- An upright in the open frame of an underwater vehicle, between a lower and an upper hoop.
- Both hoops are 316 tubes of 25 mm. Where the post meets them they run level and parallel, with their axes 375 mm apart. The post stands square to both, on their axes.
- Datum: the lower hoop's axis. A level 25 mm rail, parallel to the hoops, joins the post's side 279 mm above it. Two of the four posts also have a camera bracket and a lamp bracket welded on, about 255 and 206 mm above it.
- When the crane snatches, the post pulls the lower hoop up with as much as 900 N.
- It is used from the surface to 500 m, so it must flood and drain.
- 80 a year are needed.

The post joins three stainless tubes of 25 mm, so the same tube in the same steel welds to them without a step. With a 1.5 mm wall its section is 111 mm², and 900 N puts only 8 N/mm² on it.

It is sawn to 365 mm and both ends are coped to a 12.5 mm radius, so that they sit round the hoops. Between equal tubes a full cope would run out to feather edges at the hoop's axis, and these burn away in welding. Each end therefore stops 5 mm short of that axis, where the tips still have about 1 mm of metal.

Near each end, 45 mm from the hoop's axis, a 4 mm hole goes through both walls. The lower pair drains the tube and the upper pair lets the air out, but for about 30 mm at each end.

The model, in build123d:

```python
"""Post. Drawn lying along x, its upper end toward +x, with the origin at its middle: the lower hoop's axis is at x = -187.5, and the hoops run along z.
LOW_Z and HIGH_Z are the heights of the hoops' axes in the vehicle; only their difference counts here."""

from build123d import *

TUBE_D, TUBE_WALL = 25, 1.5
TUBE_R = TUBE_D / 2
LOW_Z = 59
HIGH_Z = 434
COPE_BACK = 5  # a coped end stops this far short of the other tube's axis
VENT_D = 4
VENT_BACK = 45
SIDES = (-1, 1)  # lower end, upper end
span = HIGH_Z - LOW_Z
wall = TUBE_WALL

with BuildPart() as tube:
    with BuildSketch(Plane.YZ):
        Circle(TUBE_R)
        Circle(TUBE_R - wall, mode=Mode.SUBTRACT)
    extrude(amount=span / 2 - COPE_BACK, both=True)
    with Locations(*[(s * span / 2, 0) for s in SIDES]):
        Cylinder(TUBE_R, TUBE_D + 2, mode=Mode.SUBTRACT)
    with Locations(*[(s * (span / 2 - VENT_BACK), 0) for s in SIDES]):
        Cylinder(VENT_D / 2, TUBE_D + 2, mode=Mode.SUBTRACT)

result = tube.part
```
